- Guides solder wire from a spool down into a feeder. Two of these stand one above the other, with their axes 23 mm apart.
- Each turns on a fixed steel shoulder screw with a shoulder 4 mm in diameter and 6.6 mm long, between a flat bar and the screw's 7 mm head.
- The middle of a 1 mm wire must run 3.5 mm from the bar's face and 8 mm from the screw's axis.
- Wire of 0.6 to 1.2 mm, at up to 50 mm/s, with only the spool's light drag on it.
- The wire is soft and must not be scraped. Flux dust settles here.
- 800 a year.

The wire's line gives the groove: half of a 1 mm wire inside 8 mm puts the root at a radius of 7.5 mm. I make the groove 1 mm deep and 2 mm wide, centred 3.5 mm from the back face, so 1.2 mm wire also lies in it freely. That makes the outside 17 mm, and two bobbins 23 mm apart keep a 6 mm gap.

At 50 mm/s the bobbin turns at about 64 rpm under almost no load. A ball bearing would be wasted here, so a reamed 4.05 mm bore runs directly on the shoulder. The body is 6.4 mm wide, leaving 0.2 mm of end play.

I turn it from 303 stainless bar, which cuts cleanly and doesn't rust under flux. Tumbling takes off the burrs that would scrape the wire.

The part in CadQuery (millimetres):

```python
"""Wire bobbin. Runs on a shoulder screw; the wire lies in its groove."""

import cadquery as cq

WIRE_Y = -10
GUIDE_T = 6.5
BOBBIN_D = 17
BOBBIN_GROOVE = 1
BOBBIN_BORE = 4.05


def wide(size, middle=0):
    return middle - size / 2, middle + size / 2


r, bore, width, (z0, z1) = BOBBIN_D / 2, BOBBIN_BORE / 2, 6.4, wide(2, -WIRE_Y - GUIDE_T)
bobbin = (
    cq.Workplane("XZ")
    .polyline([(bore, 0), (r, 0), (r, z0), (r - BOBBIN_GROOVE, z0), (r - BOBBIN_GROOVE, z1), (r, z1), (r, width - 0.5), (r - 0.5, width), (bore, width)])
    .close()
    .revolve(360, (0, 0, 0), (0, 1, 0))
)

result = bobbin
```
